A clear window covers the turning, lit display in a toy robot's chest, and a child will press on it and drop the 555 g toy on it from 0.85 m. Heights are taken from the chest panel, along the display's axis: the window rests on a black film whose face is at 5.3 and which lies on six posts, 2.3 across at a radius of 33, and is clamped by a bezel with an opening of 63, a lip whose underside is at 6.7, a front face at 8.3 and an inside diameter of 71.7. Three screw bosses of the bezel, up to 5.2 across, pass the window's edge at a radius of 34.3, at 30, 150 and 270 degrees; 100,000 windows are needed a year.

It has to be clear and take a 4.6 J fall, which points to polycarbonate, moulded in a polished tool. Acrylic would be as clear but more brittle.

The bezel already holds the edge, so the window needs no fastener. A flange 69 across and 1.4 thick exactly fills the space between film and lip. Three notches of 5.4 let the bosses through, and they also keep the window from turning.

The middle stands up through the opening, 62.6 across, with 0.2 clear all round. It is crowned: the rim is at 7.7 and the centre at 10.2. An arched sheet is stiffer under a thumb than a flat one of the same thickness, and its inside stays 3.5 above the film at the centre.

The wall is 1.4 at the flange and at the crown's centre, and grows to 1.6 at the crown's rim, a small enough change for it to cool evenly. The gate sits on the flange, where the bezel hides it.

The two inside corners, under the crown's rim and where the upright wall meets the top of the flange, have a radius of 0.5, about a third of the wall. Left sharp, they would make the window unfit for the fall: polycarbonate cracks easily from a sharp notch, and the posts stand outside that wall, so a blow on the crown bends the flange just there. The notches are cut up through the upper radius too, so that the bosses still pass. The lower edge of the bezel's lip, only 0.2 from the wall, would ride 0.07 up on that radius and not reach the flange, so the bezel's designer is asked for a chamfer of 0.4 there, which clears it.

CAD program (CadQuery, mm):

```python
"""Window."""

import math
import cadquery as cq

BEZEL_OPEN = 63
BEZEL_H = 8.3
WINDOW_CROWN = 10.2
BEZEL_SCREW_R, BEZEL_SCREW_START, BEZEL_NOTCH = 34.3, 30, 5.4
MASK_D = 69
MASK_U = 5
MASK_T = 0.3
WINDOW_T = 1.4
WINDOW_ROUND = 0.5


def dome_middle(crown, end):
    """The point halfway along the arc that leaves the axis level at crown and falls to end."""
    half = math.atan2(crown - end[1], end[0])
    x = end[0] / (2 * math.cos(half))
    return (x, crown - x * math.tan(half / 2))


edge, under = BEZEL_OPEN / 2 - 0.2, MASK_U + MASK_T
outer = (edge - 0.1, BEZEL_H - 0.6)
inner = (edge - 1.6, BEZEL_H - 0.6 - WINDOW_T)
top, bottom = (0, WINDOW_CROWN), (0, WINDOW_CROWN - WINDOW_T)

window = (
    cq.Workplane("XZ")
    .moveTo(*top)
    .threePointArc(dome_middle(top[1], outer), outer)
    .lineTo(edge, under + WINDOW_T)
    .lineTo(MASK_D / 2 - 0.05, under + WINDOW_T)
    .lineTo(MASK_D / 2, under)
    .lineTo(edge - 1.4, under)
    .lineTo(*inner)
    .threePointArc(dome_middle(bottom[1], inner), bottom)
    .close()
    .revolve(360, (0, 0, 0), (0, 1, 0))
)

# inside corners, where a fall would start a crack
window = window.edges(
    cq.selectors.RadiusNthSelector(0) + cq.selectors.RadiusNthSelector(3)
).fillet(WINDOW_ROUND)

# notches for the bezel's bosses
notches = (
    cq.Workplane("XY", origin=(0, 0, under))
    .polarArray(BEZEL_SCREW_R, BEZEL_SCREW_START, 360, 3)
    .circle(BEZEL_NOTCH / 2)
    .extrude(WINDOW_T + WINDOW_ROUND)
)

result = window.cut(notches)
```
